- 2,000 a year, for a small rotary table that tilts on a base.
- The part stops the tilting head exactly at level. It is set once against an indicator, and again after wear.
- Datum: top of a pad on the base, with an M6 hole tapped right through. The base's sole, which sits on the mill, is 12.5 mm below.
- The head's flat underside comes down to 3.5 mm above the pad; setting may need up to 1 mm more.
- The stop is turned with a screwdriver from above while the head is tilted away.
- A brass-padded set screw presses on its thread from the side, 6.5 mm below the pad.
- Load: up to 550 N straight down.
- Nothing may reach the sole. Oil and chips.

A one-piece screw does the job: thread for setting, flat head for the stop. It is turned from free-cutting steel and zinc plated.

The shank is M6 and 12.5 mm long. At the lowest setting the head's underside is 1.5 mm above the pad, so the tip ends 1.5 mm short of the sole, and the side screw always finds thread to press on. 550 N on the M6 core, about 18 mm², is 31 MPa.

The head is 7.5 mm across and 2 mm high, which brings its top to the 3.5 mm asked for. Its slot is 1.2 mm wide and deep, leaving 0.8 mm below it. The full thread stops 1.5 mm under the head, level with the pad at that setting. The stop therefore adjusts upwards only, and machining must not leave the head's underside low.

The model, in build123d:

```python
"""Level stop. z = 0 is the underside of the screw's head, 1.5 mm above the pad at the lowest setting."""

from build123d import *

LEAD_IN = 0.8
STOP_D, STOP_H, STOP_L = 7.5, 2, 12.5
DRIVER_W, DRIVER_DEPTH = 1.191, 1.2  # screwdriver slots, as wide as a stock cutter
DOWN = (Align.CENTER, Align.CENTER, Align.MAX)


def chamfered(corners):
    """The (diameter, z) points of a profile; a third number on a corner chamfers it."""
    places, points = [Vector(c[0] / 2, c[1]) for c in corners], []
    for i, (corner, place) in enumerate(zip(corners, places)):
        neighbours = places[i - 1], places[(i + 1) % len(places)]
        points += [place + (n - place).normalized() * corner[2] for n in neighbours] if len(corner) > 2 else [place]
    return [(2 * p.X, p.Y) for p in points]


def section(*corners):
    """The half section of a round piece."""
    with BuildSketch(Plane.XZ, mode=Mode.PRIVATE) as half:
        Polygon(*[(d / 2, z) for d, z in chamfered(corners)], align=None)
    return half.sketch


STOP_SHANK = [(0, -STOP_L), (6, -STOP_L, LEAD_IN), (6, 0), (STOP_D, 0)]

with BuildPart() as stop:
    revolve(section(*STOP_SHANK, (STOP_D, STOP_H, 0.3), (0, STOP_H)))
    with Locations((0, 0, STOP_H)):
        Box(2 * STOP_D, DRIVER_W, DRIVER_DEPTH, align=DOWN, mode=Mode.SUBTRACT)

result = stop.part
```
